- Receives the bolt of a lantern door. It sits on the flat face of a 16 mm wide post.
- Datum: that face and the post's outer edge.
- The bolt is 2 mm wire, upright, its axis 3.4 mm in front of the face and 4.5 mm in from the edge. The door's rim begins 7 mm in from the edge.
- The bolt comes down out of a tube on the door and ends 10.5 mm below the tube's end. The door may sag by up to 2 mm.
- Doors and bodies are not matched: allow at least 0.5 mm of error either way, square to the face, besides the 0.6 mm by which the bolt can lean in its tube.
- When the door is hung, the bolt has to enter sideways, from the door's side.
- Load: 20 N pulling the bolt away from the post. Fingers pass close by.
- 1,000 a year.

Because the bolt enters sideways at hanging, a closed tube is out. I curl a strip of 1.2 mm DC01 into a U that opens toward the door. One leg lies flat on the post and is tacked there; the other stands in front of the bolt and holds it.

The inside radius is 2.2 mm, which leaves 1.2 mm between the wire and either leg: 0.6 mm for the bolt's lean, and 0.6 mm for doors that sit a little in or out. It also keeps the curl wider than the sheet is thick, so the steel does not crack. The legs run 2.5 mm past the curl's centre. That covers the whole wire and still stops 1.1 mm short of the door's rim.

A 20 N pull bends the curl with about 78 N·mm. Over the 8 mm of sleeve that the bolt enters, that is some 40 MPa.

Its top sits 2.5 mm below the tube, so a sagging door does not land on it. The sleeve is 48 mm long. It is laser cut, curled, and tumbled for the fingers.

The part in OpenSCAD (millimetres):

```openscad
// Keeper. A sleeve that is open toward the door's rim; one leg lies flat on the post, and the other holds the bolt.
//
// The origin is the curl's centre at the sleeve's lower end: 3.4 mm in front of the post's face and 3.4 mm in from its outer edge.
// X points away from the post, Y toward the door's rim and Z up.

$fn = 96;

POST_T = 1.21;
KEEPER_L = 48;
KEEPER_R = 2.2;
KEEPER_LEG = 2.5;

eps = 0.01;

outer = KEEPER_R + POST_T;

// A round bottom of radius r about the origin, with straight sides up to y = leg.
module u_shape(r, leg) {
    intersection() {
        circle(r = r);
        translate([-r, -r]) square([2 * r, r]);
    }
    translate([-r, -eps]) square([2 * r, leg + eps]);
}

module keeper() {
    linear_extrude(height = KEEPER_L)
        difference() {
            u_shape(outer, KEEPER_LEG);
            u_shape(KEEPER_R, KEEPER_LEG + eps);
        }
}

keeper();
```
